On a small tapping robot a phone lies face up on a moving table, and this part locates it at its left side and far end. Take the middle of the phone's back as datum, x to the right and y to the far end. The phone is 67 x 138 x 7 mm, with 9.5 mm corners, 3 mm rounded edges, and volume keys on the left from y = 12 to 56. A rubber pad at the near right corner pushes it diagonally into this part. The table has M3 clearance holes at (-44.5, -63), (-44.5, 1.5), (-44.5, 82) and (29, 82). A gear rack begins at y = 90, and the raised stylus passes 9.5 mm above the table. The phone may push sideways with 6 N, and its far end must not lift when the robot is carried. It works indoors; one is made a year.

Two walls on the phone's outline give it a repeatable place: 5 mm thick on the left and 8 mm at the far end. They are 6.4 mm high, 0.6 mm below the glass, so a swipe near the edge doesn't catch on them. From y = 12 to 56 the left wall stands back 1 mm to keep off the volume keys.

Two lips at the far end reach 1.5 mm over the rounded edge and stop the phone lifting. Their tops are at 8.6 mm, 0.9 mm lower than the raised stylus. Their undersides lean at 45 degrees, so the part prints flat in ABS without support.

A 2 mm flange takes the four screws and ends at y = 87, clear of the rack. Where the walls meet, the inner corner has a 6 mm fillet, which stays outside the phone's 9.5 mm corner.

The model, in CadQuery:

```python
"""Phone fence."""

import cadquery as cq

M3_CLEAR = 3.4
PHONE_W = 67
PHONE_L = 138
PHONE_R = 9.5
POCKET_X, POCKET_Y = PHONE_W / 2, PHONE_L / 2  # the phone lies against both walls of the fence
HOLDER_T, FENCE_H, FENCE_WALL, FENCE_END_WALL = 2, 6.4, 5, 8
FENCE_LEFT, FENCE_RIGHT, FENCE_NEAR, FENCE_FAR, FENCE_HORN = -49, 33, -68, 87, 64.5
LIP_SPANS, LIP_ROOT, LIP_REACH, LIP_H = ((-27, -16), (16, 27)), 5.4, 1.5, 8.6
SIDE_KEYS, SIDE_KEY_ROOM = (12, 56), 1  # the wall stands back from the phone's volume keys
FENCE_HOLES = [(-44.5, -63), (-44.5, 1.5), (-44.5, 82), (29, 82)]


def span(u0, u1, v0, v1, height):
    """A block standing on the XY plane, by its edges."""
    return (
        cq.Workplane("XY")
        .center((u0 + u1) / 2, (v0 + v1) / 2)
        .rect(abs(u1 - u0), abs(v1 - v0))
        .extrude(height)
    )


wall_far = POCKET_Y + FENCE_END_WALL
phone = cq.Workplane("XY").rect(PHONE_W, PHONE_L).extrude(HOLDER_T).edges("|Z").fillet(PHONE_R)
fence = (
    span(FENCE_LEFT, -POCKET_X, FENCE_NEAR, FENCE_FAR, HOLDER_T)
    .union(span(FENCE_LEFT, FENCE_RIGHT, POCKET_Y, FENCE_FAR, HOLDER_T))
    # the flange runs round the phone's far right corner
    .union(span(POCKET_X - PHONE_R, FENCE_RIGHT, FENCE_HORN, POCKET_Y, HOLDER_T))
    .cut(phone)
    .union(span(-POCKET_X - FENCE_WALL, -POCKET_X, FENCE_NEAR, wall_far, FENCE_H))
    .union(span(-POCKET_X, LIP_SPANS[1][1], POCKET_Y, wall_far, FENCE_H))
)
fence = (
    fence.edges("|Z")
    .edges(cq.selectors.NearestToPointSelector((-POCKET_X, POCKET_Y, FENCE_H / 2)))
    .fillet(6)
)

for left, right in LIP_SPANS:  # two lips hook over the phone's rounded top edge
    lip = (
        cq.Workplane("YZ", origin=(left, 0, 0))
        .polyline([
            (POCKET_Y, LIP_ROOT),
            (wall_far, LIP_ROOT),
            (wall_far, LIP_H),
            (POCKET_Y - LIP_REACH, LIP_H),
            (POCKET_Y - LIP_REACH, LIP_ROOT + LIP_REACH),
        ])
        .close()
        .extrude(right - left)
    )
    fence = fence.union(lip)

fence = fence.cut(span(-POCKET_X - SIDE_KEY_ROOM, -POCKET_X, *SIDE_KEYS, FENCE_H))
holes = cq.Workplane("XY").pushPoints(FENCE_HOLES).circle(M3_CLEAR / 2).extrude(HOLDER_T)

result = fence.cut(holes)
```
